The pulley drives one toothed track of an underwater robot. All positions are x along its axis, in mm from the robot's centre plane.

- Track: x 172 to 197, band 3.5 thick, inner teeth 3 high at 10.6 pitch, wrapped about 157°. It should run at about 14 m/min at 80 rpm.
- Torque: 2.5 N·m rated, 6 N·m at a stall, both ways.
- Input: a loose steel hexagon, 19 across flats, ending at x 170.7.
- Inboard support: a plain bore in the ABS wall, 26.5 diameter at x 162.7, where the wall ends, tapering 0.5° a side to x 149.2.
- Outboard support: a 20 × 32 × 7 ball bearing, x 192 to 199, in a socket of 37 outside diameter that reaches in from the cover to x 191.5.
- A gear, 64.5 diameter, is pressed on at x 163 to 171 by a hexagonal bore, 26.95 across flats at x 171 and tapering 0.6° a side to x 163; its web may carry a small moulding mark.
- A cover lies at x 200.5.
- Wet, with grit; 80,000 a year.

Speed settles the tooth count: 14 m/min at 80 rpm is 175 mm a turn, and 16 teeth of 10.6 give 170. The pitch radius is then 27 mm, so a stall pulls 6 / 0.027 = 222 N, shared by about seven teeth.

Acetal runs wet in the ABS bore without grease, and it moulds to gear-like accuracy. The journal is 26 mm, with the bore's own taper, for 0.25 mm of play a side. The bearing seat is 20.05 mm for a light press.

To keep walls even, the toothed rim is hollowed to 40 mm, which leaves about 1.8 mm under the grooves and clears the bearing's socket by 1.5 mm a side. A 3 mm web and six ribs tie it to the hub. A 59 mm flange guides the track outboard; inboard the gear's face does it. The web lies back 0.8 mm from the gear, clear of its moulding mark.

The hexagonal socket narrows from 19.6 to 19.2 mm, and its corners are relieved so that the steel drives on the flats.

CAD program (build123d, mm):

```python
"""Drive pulley, drawn about z: the brief's x is z here, with z = 0 at the robot's centre plane."""

import math
from functools import cache
from build123d import *

WALL = 2.5
THICK_WALL = 3
DRAFT, LEAST_DRAFT = 0.6, 0.5
CORNER_R = WALL / 2
GATE_RELIEF = 0.8  # room in a piece for the vestige of its neighbour's gate
PRESS = 0.1  # on the diameter
TRACK_PITCH = 10.6
TRACK_BAND = 3.5
TRACK_TOOTH = 3
WHEEL_TEETH, PULLEY_TEETH = 19, 16
WHEEL_R, PULLEY_R = (teeth * TRACK_PITCH / math.tau for teeth in (WHEEL_TEETH, PULLEY_TEETH))
COARSE_X0 = 163
COARSE_X1 = 171
JOURNAL_D, JOURNAL_X0, DRIVE_HEX, GEAR_HEX = 26, 147, 19, 27
BEARING_ID = 20
BEARING_W = 7
BEARING_X0 = 192
FLANGE_X0 = 197.5
FLANGE_X1 = 200
PULLEY_FLANGE_D = 59


def level(z):
    """Sketch plane for (x, y)."""
    return Plane.XY.offset(z)


def polar(r, angle, a=0, b=0):
    return a + r * math.cos(math.radians(angle)), b + r * math.sin(math.radians(angle))


def outline(*corners):
    """A face through corners (a, b), or (a, b, radius) where they are rounded."""
    points, turns, edges = [Vector(*c[:2]) for c in corners], [], []
    for k, (corner, p) in enumerate(zip(corners, points)):
        back, on = (points[k - 1] - p).normalized(), (points[(k + 1) % len(points)] - p).normalized()
        r, half = corner[2] if len(corner) > 2 else 0, math.radians(back.get_angle(on)) / 2
        turns.append((p + back * (r / math.tan(half)), p + (back + on).normalized() * (r / math.sin(half) - r), p + on * (r / math.tan(half))) if r else (p,))
    for turn, following in zip(turns, turns[1:] + turns[:1]):
        if len(turn) == 3:
            edges.append(Edge.make_three_point_arc(*turn))
        if (turn[-1] - following[0]).length > 1e-6:
            edges.append(Edge.make_line(turn[-1], following[0]))
    return Face(Wire(edges))


def rect(a0, a1, b0, b1, r=0):
    return outline((a0, b0, r), (a1, b0, r), (a1, b1, r), (a0, b1, r))


def disc(d, a=0, b=0):
    return Face(Wire.make_circle(d / 2, Plane((a, b, 0))))


def hexagon(flats):
    return outline(*(polar(flats / math.sqrt(3), 60 * k) for k in range(6)))


def round_pattern(shape, count, start=0):
    return [shape.rotate(Axis.Z, start + 360 * k / count) for k in range(count)]


def prism(plane, sketch, depth, taper=DRAFT, r=0):
    """The sketch extruded from the plane, its walls leaning inward by the taper, and its far edges rounded by r."""
    solids = []
    for face in [f for s in (sketch if isinstance(sketch, list) else [sketch]) for f in s.faces()]:
        solid = Solid.extrude(face, (0, 0, depth))
        if taper:
            walls = [f for f in solid.faces() if abs(f.normal_at().Z) < 0.5]
            solid = solid.draft(walls, Plane.XY, math.copysign(1, depth) * taper)
        if r:
            solid = solid.fillet(r, solid.faces().sort_by(Axis.Z)[-1 if depth > 0 else 0].edges())
        solids.append(solid.moved(plane.location))
    return solids


def mirrored(solids, twin):
    """With their images: "x" on the other side, "y" at the other end, "o" half a turn about z."""
    for way in twin:
        solids = solids + [s.rotate(Axis.Z, 180) if way == "o" else s.mirror(Plane.YZ if way == "x" else Plane.XZ) for s in solids]
    return solids


def pad(plane, sketch, depth, taper=DRAFT, twin="", mode=Mode.ADD, r=0):
    """A drafted extrusion, added to the piece that is being built."""
    add(mirrored(prism(plane, sketch, depth, taper, r), twin), mode=mode)


def pocket(plane, sketch, depth, taper=DRAFT, twin="", r=0):
    """A drafted extrusion, cut from the piece that is being built; it is widest at the plane."""
    pad(plane, sketch, depth, taper, twin, Mode.SUBTRACT, r)


def inside_edges(body, x=(0, 300), y=(0, 300), z=(0, 300)):
    """The edges at which two faces meet in a sharp inside corner, and whose middles lie within the ranges, on either side and at either end."""
    within = lambda edge: edge.length > 0.01 and all(low <= abs(v) <= high for v, (low, high) in zip(edge @ 0.5, (x, y, z)))
    normals = {(edge, edge.is_forward): face.normal_at(edge @ 0.5) for face in body.faces() for edge in face.edges() if within(edge)}
    turn = lambda edge: normals[edge, True].cross(normals.get((edge, False), Vector())).dot(edge % 0.5)
    return ShapeList(edge for edge, forward in normals if forward and turn(edge) < -0.5)


def near(v, by=0.5):
    return v - by, v + by


def lathe(*profile, mode=Mode.ADD):
    """The profile (radius, z), revolved about z."""
    revolve(Plane.XZ * outline(*profile), Axis.Z, mode=mode)


def sprocket_outline(pitch_r, teeth):
    """A wheel for the track's inner teeth, the first groove on the a axis."""
    top, edges = pitch_r - TRACK_BAND / 2 - 0.05, []
    root = top - TRACK_TOOTH - 0.3
    mouth, floor, step = math.degrees(3.1 / top), math.degrees(2.1 / root), 360 / teeth
    for mid in (step * k for k in range(teeth)):
        groove = [polar(top, mid - mouth), polar(root, mid - floor), polar(root, mid + floor), polar(top, mid + mouth)]
        edges += [Edge.make_line(a, b) for a, b in zip(groove, groove[1:])]
        edges.append(Edge.make_three_point_arc(groove[-1], polar(top, mid + step / 2), polar(top, mid + step - mouth)))
    return Face(Wire(edges))


@cache
def make_drive_pulley():
    """Its web lies back from the drive gear, which seats on its rim."""
    back, seat = COARSE_X1 + GATE_RELIEF, BEARING_ID + PRESS / 2
    web = back + THICK_WALL
    with BuildPart() as pulley:
        pad(level(FLANGE_X0), sprocket_outline(PULLEY_R, PULLEY_TEETH), COARSE_X1 - FLANGE_X0, LEAST_DRAFT)
        lathe((15, FLANGE_X0), (PULLEY_FLANGE_D / 2, FLANGE_X0), (PULLEY_FLANGE_D / 2 - 0.1, FLANGE_X1, 1.5), (15, FLANGE_X1))
        pocket(level(FLANGE_X1), disc(40), web - FLANGE_X1, LEAST_DRAFT)
        pad(level(web), disc(BEARING_ID + 3), BEARING_X0 - web)
        fillet(inside_edges(pulley.part, z=near(web)), CORNER_R)
        pad(level(web), round_pattern(rect(10, 20.5, -0.8, 0.8), 6), 13)
        lathe((0, BEARING_X0), (seat / 2, BEARING_X0), (seat / 2, BEARING_X0 + BEARING_W), (seat / 2 - 0.6, FLANGE_X1 - 0.4), (0, FLANGE_X1 - 0.4))
        pocket(level(FLANGE_X1), disc(BEARING_ID - 4.2), web - FLANGE_X1, r=CORNER_R)
        pad(level(COARSE_X1), hexagon(GEAR_HEX), COARSE_X0 - COARSE_X1)
        pocket(level(COARSE_X1), disc(40) - hexagon(GEAR_HEX), GATE_RELIEF, r=0.6)
        pad(level(COARSE_X0), disc(JOURNAL_D), JOURNAL_X0 - COARSE_X0, LEAST_DRAFT)
        corners = round_pattern(disc(2 * CORNER_R, (DRIVE_HEX + 0.6) / math.sqrt(3) - CORNER_R + 0.05), 6)  # relieved, so that the pin drives on the flats
        pocket(level(JOURNAL_X0), hexagon(DRIVE_HEX + 0.6) + corners, COARSE_X1 - JOURNAL_X0, LEAST_DRAFT)
        pocket(level(JOURNAL_X0), hexagon(DRIVE_HEX + 1.8), 2, 25)
    return pulley.part


result = make_drive_pulley()
```
